Drone arms get knocked against van doors, end first. We need a guard for the motor pod at the arm's tip, 800 a year, that technicians can replace with a hex key.

Take the rotor's axis as origin, at the height of the arm's centre line, with x outward and z up. The pod is a cylinder 100 mm across from z = -31 to 28. A motor flange 126 mm across lies on top of it from z = 28, and the spinning motor bell, 134 mm across, begins at z = 35. Twelve 9 mm holes in the flange, centred 55.5 mm from the axis, let cooling air into the motor from below and must stay open. Going outward along x, a wall must meet the guard before the bell.

The pod offers two M4 threads in flat seats at x = 21.5, y = ±43.5, z = 8, facing sideways. Stock flanged spacers fit there, 6 mm across and 7 mm long, with a 9 mm flange 1 mm thick. Expect sun, rain and hosing.

Sun and water point to EPDM, moulded in one piece that wraps the pod's outer half from x = 8. The bell reaches 67 mm from the axis. The guard's nose reaches 80 mm at its fullest, so it touches a wall 13 mm earlier. Its top ends at z = 23, 5 mm under the motor flange, and its bottom covers the pod down to z = -31. A top at z = 27.5 would cover more of the pod, but it would lie 0.5 mm under six of the flange's twelve air holes and all but shut them. With 5 mm, each hole of 64 mm² has a gap of about 29 x 5 = 145 mm² to draw through.

Solid rubber would pass a knock on to the pod. Two pockets behind the nose leave a skin of about 4 mm with a web between them, so the nose can give. They end at z = 18.5, under 4.5 mm of rubber. Closed below, they would hold the water that hosing drives in, so each has a drain: a groove 4 mm wide and deep, from the pocket down the guard's inner face to its bottom.

Each screw hole takes a spacer. The rubber under the flange is 0.4 mm thicker than the room there, so the flange squeezes it while the screw tightens on metal and stays tight. A wider recess outside lets the key in. Three shallow grooves mark the nose.

The part in build123d (millimetres):

```python
"""Pod bumper."""

from build123d import *

POD_R = 50
BUMPER_ROWS = [(-31, 62, 53), (-23, 70, 55.5), (-5, 77, 58), (12, 80, 59), (23, 75, 57.5)]  # z, nose, half width; the top stays clear of the motor's air holes
BUMPER_START, BUMPER_SCREW_X, BUMPER_SCREW_Z, BUMPER_WALL = 8, 21.5, 8, 4
BUMPER_GROOVE_Y, BUMPER_GROOVE_Z, BUMPER_GROOVE_W, BUMPER_GROOVE_DEPTH = (-12, 0, 12), (-24, -2), 3, 1.2
BUMPER_DRAIN_ANGLES, BUMPER_DRAIN = (-21, 21), 4  # width and depth alike
SPOT_Y = 43.5
BUMPER_SPACER_D = 6
BUMPER_SPACER_L = 7


def facing(point, way):
    """A place whose Z points along way."""
    return Location(Plane(point, z_dir=way))


def turned(profile):
    """A solid of revolution about Z from (radius, z) corners."""
    return Solid.revolve(Face(Wire.make_polygon([(r, 0, z) for r, z in profile])), 360, Axis.Z)


BUMPER_SPOTS = [facing((BUMPER_SCREW_X, side * SPOT_Y, BUMPER_SCREW_Z), (0, side, 0)) for side in (-1, 1)]


def bumper_loft(rows, inward=0):
    return Solid.make_loft([Wire.make_ellipse(nose - inward, half - inward, Plane.XY.offset(z)) for z, nose, half in rows])


def bumper_body():
    low, high = BUMPER_GROOVE_Z
    with BuildPart() as body:
        add(bumper_loft(BUMPER_ROWS))
        with BuildPart(mode=Mode.SUBTRACT):  # grooves in the nose
            with BuildSketch(Plane.YZ.offset(POD_R)):
                with Locations(*[(y, (low + high) / 2) for y in BUMPER_GROOVE_Y]):
                    SlotOverall(high - low, BUMPER_GROOVE_W, rotation=90)
            extrude(amount=POD_R)
            add(bumper_loft(BUMPER_ROWS, BUMPER_GROOVE_DEPTH), mode=Mode.SUBTRACT)
    return body.part


def bumper_screw_room(length):
    """The spacer's flange presses the seat in by 0.5: 0.1 of play to the pod, then 0.4 of squeeze."""
    seat = BUMPER_SPACER_L - 0.5
    return turned([(0, length), (4.8, length), (4.8, seat), (BUMPER_SPACER_D / 2, seat), (BUMPER_SPACER_D / 2, -0.5), (0, -0.5)])


with BuildPart() as bumper:
    add(bumper_body())
    with BuildPart(mode=Mode.SUBTRACT):  # two pockets let the nose give
        add(bumper_loft([(-19, 71, 56), *BUMPER_ROWS[2:4], (18.5, 77.5, 58)], BUMPER_WALL))
        with BuildSketch(Plane.XY.offset(-40)):
            with Locations((POD_R, -18), (POD_R, 18)):
                Rectangle(2 * POD_R, 32)
        extrude(amount=80, mode=Mode.INTERSECT)
    with Locations(*[Pos(0, 0, -18) * Rot(0, 0, angle) for angle in BUMPER_DRAIN_ANGLES]):  # drains, from the pockets to the bottom
        Box(POD_R + 0.1 + BUMPER_DRAIN, BUMPER_DRAIN, 20, align=(Align.MIN, Align.CENTER, Align.MAX), mode=Mode.SUBTRACT)
    Cylinder(POD_R + 0.1, 80, mode=Mode.SUBTRACT)
    with Locations((BUMPER_START, 0)):
        Box(2 * POD_R, 3 * POD_R, 80, align=(Align.MAX, Align.CENTER, Align.CENTER), mode=Mode.SUBTRACT)
    with Locations(*BUMPER_SPOTS):
        add(bumper_screw_room(25), mode=Mode.SUBTRACT)

result = bumper.part
```
